A mower's cutting disc turns at 2,200 rpm and carries three swinging blades. Users must change the blades without tools. Heights are from the cutting plane, radii from the spindle.

Each blade swings on a steel pin at 85 mm radius, every 120°. The pin is 8 mm thick with a 14 mm head below height 0. It has a 6.5 mm neck from 5 to 8 mm and ends at 12.5 mm. The blade is 0.6 mm thick and lies on the head.

The drive hub has a 44 mm face at 10.5 mm, a 15 mm spigot down to 8 mm, and three posts for 3.5 mm screws at 16 mm radius, in line with the pins. Three spring leaves, 0.8 mm thick, are clamped under that face and run out over the pins. Each has a 3.1 mm hole at 28 mm radius and drops an 8.4 mm hole over its pin's top.

Each pin and blade pull outward with 45 N. Stones and wet grass strike the disc. Stay within 110 mm radius and below 14 mm. We build 60,000 a year.

The disc must hold 45 N at each pin, survive stones and let the pins out by hand. Moulded PA6-GF30 is tough and light, and forms the pin seats without machining.

Each pin sits in a keyhole. It enters through an 8.6 mm hole at 78 mm radius and slides outward, where a 6.7 mm slot grips its neck. Spin pulls it the same way, so speed holds it tighter. The ledge is 2.8 mm thick: 45 / (6.5 × 2.8) = 2.5 MPa.

At rest the leaf bars the way back. A 22 mm window under each leaf lets a finger push it up. A small pip keeps the leaf in line, and the raised pad round the keyhole bends it 0.4 mm, so it stays down.

The plate is 3 mm thick. It drops from the hub to height 1 mm at the blades, which leaves them 0.4 mm of play. A low rim at 98 mm radius stiffens the edge.

The model, in FreeCAD:

```python
"""Disc."""

import math
import FreeCAD as App
import Part
from FreeCAD import Vector

WALL = 3
CLEAR = {2.9: 3.3, 3: 3.4, 3.5: 4, 4: 4.5, 4.2: 4.7, 6: 6.6}
DISC_R = 98
PIVOT_R = 85
HOLDER_D = 8
DISC_SCREWS = 16


def tan(degrees):
    return math.tan(math.radians(degrees))


BLADE_ANGLES = (0, 120, 240)
DISC_SEAT = 10.5
HOLDER_NECK = 6.5
LEDGE_Z = (5.2, 8)
KEYHOLE = 7
LATCH_T, LATCH_SET, LATCH_PIP, THUMB_WINDOW = 0.8, 0.4, (28, 3), (54, 22)  # the leaf's thickness and preload; radius and diameter of its pip, and of the window
DISC_TOP = DISC_SEAT - LATCH_T
DISC_SOLE = [(34, DISC_TOP - WALL), (70, 1)]  # the conical part of its underside


def slot(w, level, inset=0):
    """A closed slot wire, w wide, moved inward by inset."""
    flat = 0.05  # half the short flat left at each end
    r = w / 2 - flat - inset
    x0, x1 = PIVOT_R - KEYHOLE - flat, PIVOT_R + flat
    arcs = []
    for x, y, start in ((x0, -flat, 180), (x1, -flat, 270), (x1, flat, 0), (x0, flat, 90)):
        angles = [math.radians(start + turn) for turn in (0, 45, 90)]
        arcs.append([Vector(x + r * math.cos(a), y + r * math.sin(a), level) for a in angles])
    edges = []
    for arc, after in zip(arcs, arcs[1:] + arcs[:1]):
        edges += [Part.Arc(*arc).toShape(), Part.makeLine(arc[2], after[0])]
    return Part.Wire(edges)


def pad(w, z0, z1, draft=1):
    """A slot outline carried from z0 to z1, narrowing by its draft."""
    if not draft:
        return Part.Face(slot(w, z0)).extrude(Vector(0, 0, z1 - z0))
    return Part.makeLoft([slot(w, z0), slot(w, z1, abs(z1 - z0) * tan(draft))], True, True)


def peg(x, y, d, z0, z1, draft=0):
    """A round post or hole, d across at z0."""
    foot, height = Vector(x, y, z0), z1 - z0
    if draft:
        return Part.makeCone(d / 2, d / 2 - height * tan(draft), height, foot)
    return Part.makeCylinder(d / 2, height, foot)


def each(*shapes):
    return [shape.rotated(Vector(0, 0, 0), Vector(0, 0, 1), a) for a in BLADE_ANGLES for shape in shapes]


rim, wide, under = DISC_TOP + LATCH_SET, HOLDER_D + 0.2, DISC_TOP - WALL
keyhole = [
    pad(wide, LEDGE_Z[0], 0, -0.6),
    pad(wide, LEDGE_Z[1], rim + 1, -0.6),
    pad(HOLDER_NECK + 0.2, *LEDGE_Z, 0),
    peg(PIVOT_R - KEYHOLE, 0, wide + 0.4, 0, rim + 1, -0.6),
]

# Half a section (radius, z), to be revolved about z
section = [(7.6, DISC_TOP), (7.6, under), *DISC_SOLE, (DISC_R, 1), (DISC_R - 0.2, 6), (DISC_R - 2.2, 6), (DISC_R - 2.4, 1 + WALL), (70.3, 1 + WALL), (34.3, DISC_TOP)]
profile = Part.makePolygon([Vector(r, 0, z) for r, z in section + section[:1]])
disc = Part.Face(profile).revolve(Vector(0, 0, 0), Vector(0, 0, 1), 360)

disc = disc.multiFuse(each(
    pad(wide + 6, 2, rim, 2),
    peg(LATCH_PIP[0], 0, LATCH_PIP[1], DISC_TOP, DISC_TOP + 1.6, 2),
)).removeSplitter()
disc = disc.cut(each(
    *keyhole,
    peg(THUMB_WINDOW[0], 0, THUMB_WINDOW[1], 0, rim),
    peg(DISC_SCREWS, 0, CLEAR[3.5], under, DISC_TOP),
)).removeSplitter()

result = disc
Part.show(result)
```
